Until a car's pipe is fitted, the discharge port of a new air-conditioning compressor must stay free of dirt and damp. Design the closure: it goes by hand into a 15 mm bore, 9 mm deep, with a 0.5 mm lead-in and a flat face around it, holds by itself in transport, comes out by hand, and has to be seen so that nobody leaves it in. An M8 screw with a 13 mm head then goes into the same face, 17 mm from the bore's centre, with the underside of its head 6 mm up; 500,000 closures are needed a year.

A soft plug that grips by its own squeeze needs no other fastening. I mould it in red LDPE, which gives enough to go in by hand and shows up against bare aluminium.

The plug is 7 mm long, so it stays clear of the bore's floor. Its tip is 14.7 mm across and finds the hole easily; it then widens to about 15.4, which the bore squeezes by 0.4 mm. The inside is hollow, with walls of 1.2 to 1.6 mm, so that the plug can yield and the plastic cools evenly.

A flange 22 mm across stops it on the face. It ends 2 mm short of the M8 screw's shank, and at 2.2 mm high it fits under the screw's head. The head overlaps it by 0.5 mm, so the screw has to come out before the cap. But for a pull tab the shape is round, and it has no undercut that needs a slide.

The flange alone would give the hand no hold: it lies flat on the face with no gap for a fingernail, and its rim narrows by 0.2 mm toward the top, so fingers slip off. It therefore carries a pull tab, 10 mm wide, 10 mm long and 1 mm thick, with its underside 1 mm off the face. A fingernail goes under the tab, which is thin enough to bend up and be gripped. The tab reaches 21 mm from the cap's centre and would hit the screw's shank, so the cap goes in with the tab pointing away from the screw. The tab needs no slide either.

The part in OpenSCAD (millimetres):

```openscad
/* Port cap. A thin tapered plug, which the bore squeezes by 0.4, with a pull tab. */

$fn = 96;

DISCHARGE_D = 15;
// length past the flange, width, thickness, gap to the port's face
TAB_L = 10;
TAB_W = 10;
TAB_T = 1;
TAB_GAP = 1;

r = DISCHARGE_D / 2;

function unit(v) = v / norm(v);

// Points of the arc with radius rad that rounds the corner p between a and b
function arc(a, p, b, rad) =
    let (
        u = unit(a - p),
        v = unit(b - p),
        half = acos(u * v) / 2,
        c = p + unit(u + v) * rad / sin(half),
        from = p + u * rad / tan(half) - c,
        to = p + v * rad / tan(half) - c,
        start = atan2(from[1], from[0]),
        turn = (atan2(to[1], to[0]) - start + 540) % 360 - 180,
        n = ceil($fn * abs(turn) / 360)
    )
    [for (i = [0 : n]) c + rad * [cos(start + turn * i / n), sin(start + turn * i / n)]];

// Polygon with corners [x, y, fillet radius]
module rounded_polygon(corners) {
    n = len(corners);
    pts = [for (c = corners) [c[0], c[1]]];
    polygon([
        for (i = [0 : n - 1])
            each corners[i][2] > 0
                ? arc(pts[(i + n - 1) % n], pts[i], pts[(i + 1) % n], corners[i][2])
                : [pts[i]]
    ]);
}

// The pull tab starts inside the flange and points away from the screw, which stands at x = -17
module tab() {
    length = 11 + TAB_L - 8;
    fillet = 3;
    translate([8, 0, TAB_GAP])
        linear_extrude(TAB_T)
            hull() {
                translate([0, -TAB_W / 2])
                    square([length - fillet, TAB_W]);
                for (side = [-1, 1])
                    translate([length - fillet, side * (TAB_W / 2 - fillet)])
                        circle(fillet);
            }
}

module plug() {
    rotate_extrude()
        rounded_polygon([
            [0, -7, 0],
            [r - 0.15, -7, 1],
            [r + 0.18, -4.5, 0],
            [r + 0.22, 0, 0],
            [11, 0, 0],
            [10.9, 2.2, 0.5],
            [r - 1.2, 2.2, 0.5],
            [r - 1.4, -5.8, 0.5],
            [0, -5.8, 0],
        ]);
}

union() {
    plug();
    tab();
}
```
